An M12 screw tensions a mower's rubber track by pushing the idler outward, and this piece is the fixed point that the screw pushes against. It stands on the 4 mm top of the track's beam, at a slot 24.2 mm across the beam and 8.2 mm along it; the screw runs along the beam, 23 mm above that top and over the slot's middle, with an M12 nut on each side of the piece as a collar. Both runs of the track can pull on the idler with 2.2 kN each, so the screw brings up to 4.4 kN, in mud and wash water; the track's lugs pass 89 mm above the beam, and 800 pieces are needed a year.

The screw's force acts 23 mm above the beam and bends the piece at its foot: 4,400 × 23 = 101 N m. A foot 40 mm wide and 8 mm thick has a section modulus of 427 mm³, so the stress is 237 MPa. S235 would be at its yield point there, so the plate is S355.

It is laser cut flat and welded on. A tab 24 mm wide and 4 mm deep fills the beam's slot and puts the hole in line with the screw. The hole is 12.5 mm, so the screw turns freely while its two nuts bear on the faces. Above it the plate ends at 40 mm with rounded corners, far below the track.

The part in CadQuery (millimetres):

```python
"""Adjuster lug, drawn lying flat: y = 0 is on the beam's top and +y points up from it, x runs across the beam and z along it."""

import cadquery as cq

T_FRAME = 4
T_TONGUE = 8
TAB = 24
BEAM_Z = 194
TONGUE_W = 34
ADJUSTER_Z = 217

high = ADJUSTER_Z - BEAM_Z

half = [
    (TAB / 2, -T_FRAME),
    (TAB / 2, 0),
    (TONGUE_W / 2 + 3, 0),
    (TONGUE_W / 2, high + 17),
]

result = (
    cq.Workplane("XY")
    .polyline(half + [(-x, y) for x, y in reversed(half)])
    .close()
    .extrude(T_TONGUE)
    .edges("|Z")
    .edges(">Y")
    .fillet(12)
    .faces(">Z")
    .workplane(origin=(0, high, 0))
    .hole(12.5)
)
```
